One axle drives both rear wheels of a toy truck. Positions are from the truck's middle, negative to the left.

- Bushes with a 5.06 mm bore at ±78 to ±85.5 mm, and a bearing with a 5.15 mm bore at -41.2 to -32.7 mm.
- Drive gear with a 5.04 mm bore, from -32.5 to -18 mm. A slot in it takes a 2 x 10 mm cross pin at -19.5 mm.
- Plastic wheel hexagons, slotted for like pins at ±87.3 mm.
- Wheel bosses end at ±110 mm. Outside each come a 0.8 mm M4 washer and a 5 mm M4 nut, which must clamp the wheel.
- 0.55 N m at a stall, possibly all at one wheel; 480 rpm.
- 40 N on a wheel at ±100 mm, coming off a door sill.
- 50,000 a year; dry use.

The bearings set a diameter of 5 mm. I use drawn C45 bar of that size: the running surface stays as drawn, and only the ends are turned. Zinc plating protects it.

Three cross holes of 1.98 mm grip the 2 mm pins that carry the torque. The outer ones are the weak sections. There the hole leaves about 4 mm³ of the bar's 12.3 mm³ bending modulus, so 40 N x 12.7 mm gives about 125 MPa. C45 takes that well; a soft steel would leave less for shocks.

Each end steps down to M4 at 109.5 mm, 0.5 mm inside the wheel's face, so the nut clamps the wheel and not the shoulder. A groove of 3 mm diameter, 1.6 mm wide, lets the thread run out. The ends lie at ±117.5 mm, 1.7 mm past the nuts.

The part in CadQuery (millimetres):

```python
"""Rear axle."""

import cadquery as cq

RIM_HUB = 10
AXLE_D = 5
NUT_THREAD = 4
REAR_X = 100
AXLE_PINS = (-87.3, -19.5, 87.3)
CROSS_HOLE = 1.98

AXLE_SHOULDER, AXLE_END, RELIEF_D, RELIEF_W = REAR_X + RIM_HUB - 0.5, REAR_X + RIM_HUB + 7.5, 3, 1.6

relief = ((AXLE_D / 2, AXLE_SHOULDER), (RELIEF_D / 2, AXLE_SHOULDER), (RELIEF_D / 2, AXLE_SHOULDER + RELIEF_W), (NUT_THREAD / 2, AXLE_SHOULDER + RELIEF_W))
half = [*relief, (NUT_THREAD / 2, AXLE_END - 0.5), (NUT_THREAD / 2 - 0.5, AXLE_END), (0, AXLE_END)]

axle = (
    cq.Workplane("XZ")
    .polyline(half + [(r, -z) for r, z in half[::-1]])
    .close()
    .revolve(360, (0, 0), (0, 1))
)
pins = (
    cq.Workplane("YZ")
    .pushPoints([(0, z) for z in AXLE_PINS])
    .circle(CROSS_HOLE / 2)
    .extrude(5, both=True)
)

result = axle.cut(pins)
```
